Please design the rear half of the outer race of a crossed roller bearing in a robot joint gear. Measure heights in mm from its seat on the gear housing.

The housing centres it on a 136 js6 pilot, 4.5 high, with a 136 x 1.5 O-ring round the pilot's foot. The front half meets it at 13, the plane of the roller centres. There are 36 rollers, 9 x 8.8, on a 119 circle, leaning 45 degrees inward and outward in turn. They run with 0.004 preload. The inner race is 117 across.

On a 147 circle, sixteen M5 screws from 0 degrees pass through into the housing. Four more, from 56.25 degrees, hold the halves together and reach 9.5 below the joint. Two 5 mm dowels at 11.25 and 168.75 degrees centre the front half.

A tilting moment of 759 N m puts up to 2.0 kN on one roller. The barrel is 157 across. Yearly need: 2,000.

A 2.0 kN roller load needs a hard race, so the ring is 100Cr6, hardened through. It is turned from bearing tube, which wastes little steel on a ring this open, and is drilled and tapped while soft.

With the joint in the roller plane, this half carries a single 45 degree flank, open to the grinding wheel. It runs from 131.7 mm across at the joint to a land of 121 mm, which leaves 2 mm to the inner race. The flank is ground with the front half dowelled on, so that both run true together.

The 136 mm H5 recess is 5 mm deep and clears the pilot's end by 0.5. At its mouth a groove 1.15 deep squeezes the 1.5 mm O-ring by 23%.

The sixteen through holes are 5.5 mm. The four M5 threads and the two dowel holes run right through the ring.

The part in OpenSCAD (millimetres):

```openscad
/*
Rear outer ring. Heights count from the rear end of the gear's input hub: the seat on the housing lies at 59.5, the joint with the front half at 72.5.
*/

$fn = 96;
RING_FN = 360;  // facets of the ring's large radii
eps = 0.01;

EDGE = 0.5;  // fillet in the recess's corner, and clearance past the pilot's end
SEAM = 0.3;  // chamfer at seams and small edges
MOUTH = 0.2;  // countersink of a hole, a side
BODY_D = 157;
JOINT_Z = 59.5;
PILOT_D = 136;  // js6 in H5, centres the rear outer ring
PILOT_H = 4.5;
SPLIT_Z = 72.5;
ROLLER_CIRCLE = 119;
ROLLER_D = 9;
PRELOAD = 0.004;  // each race is gauged, and filled with the grade of rollers that is so much larger
RACE = (ROLLER_D - PRELOAD) / sqrt(2);  // from a roller's centre to the root of either V
RACE_GAP = 2;  // between the lands of the inner and the outer ring
SEAM_GROOVE = [PILOT_D, PILOT_D + 4, 1.15];  // inside and outside diameter, depth
SCREW_CIRCLE = 147;
SCREW_M = 5;
SCREW_HOLE = 5.5;
LONG_COUNT = 16;
SHORT_COUNT = 4;
SHORT_START = 2.5 * 360 / LONG_COUNT;
RING_DOWELS = [for (k = [0.5, 7.5]) k * 360 / LONG_COUNT];  // centre the front ring on the rear one, and fit one way only; the rings are ground as a pair
DOWEL_D = 5;

ROLLER_R = ROLLER_CIRCLE / 2;
OUTER_LAND_R = ROLLER_R + RACE_GAP / 2;
LAND_H = RACE - RACE_GAP / 2;  // from the roller plane to where a raceway meets its land
RECESS_R = PILOT_D / 2;
RECESS_Z = JOINT_Z + PILOT_H + EDGE;
GROOVE_Z = JOINT_Z + SEAM_GROOVE[2];

REAR_RING_OUTSIDE = [
    [BODY_D / 2 - SEAM, JOINT_Z], [BODY_D / 2, JOINT_Z + SEAM],
    [BODY_D / 2, SPLIT_Z - SEAM], [BODY_D / 2 - SEAM, SPLIT_Z]
];
REAR_RING_RACE = [[ROLLER_R + RACE, SPLIT_Z], [OUTER_LAND_R, SPLIT_Z - LAND_H]];
REAR_RING_RECESS = [
    [OUTER_LAND_R, RECESS_Z + SEAM], [OUTER_LAND_R + SEAM, RECESS_Z],
    for (a = [90 : -7.5 : 0]) [RECESS_R - EDGE + EDGE * cos(a), RECESS_Z - EDGE + EDGE * sin(a)],
    [RECESS_R, GROOVE_Z + SEAM], [RECESS_R + SEAM, GROOVE_Z],
    [SEAM_GROOVE[1] / 2, GROOVE_Z], [SEAM_GROOVE[1] / 2, JOINT_Z]
];


// A hole through the ring, countersunk at the split.
module bore(d) {
    rotate_extrude()
        polygon([
            [0, JOINT_Z - eps], [d / 2, JOINT_Z - eps],
            [d / 2, SPLIT_Z - MOUTH], [d / 2 + MOUTH, SPLIT_Z],
            [d / 2 + MOUTH, SPLIT_Z + eps], [0, SPLIT_Z + eps]
        ]);
}

// Holes on a circle.
module drill_at(circle_d, angles) {
    for (angle = angles)
        rotate([0, 0, angle])
            translate([circle_d / 2, 0, 0])
                children();
}

// An even ring of holes.
module drill(circle_d, count, start = 0) {
    drill_at(circle_d, [for (k = [0 : count - 1]) start + k * 360 / count])
        children();
}


difference() {
    rotate_extrude($fn = RING_FN)
        polygon(concat(REAR_RING_OUTSIDE, REAR_RING_RACE, REAR_RING_RECESS));

    drill(SCREW_CIRCLE, LONG_COUNT)
        translate([0, 0, JOINT_Z - eps])
            cylinder(d = SCREW_HOLE, h = SPLIT_Z - JOINT_Z + 2 * eps);
    drill(SCREW_CIRCLE, SHORT_COUNT, SHORT_START)
        bore(SCREW_M);
    drill_at(SCREW_CIRCLE, RING_DOWELS)
        bore(DOWEL_D);
}
```
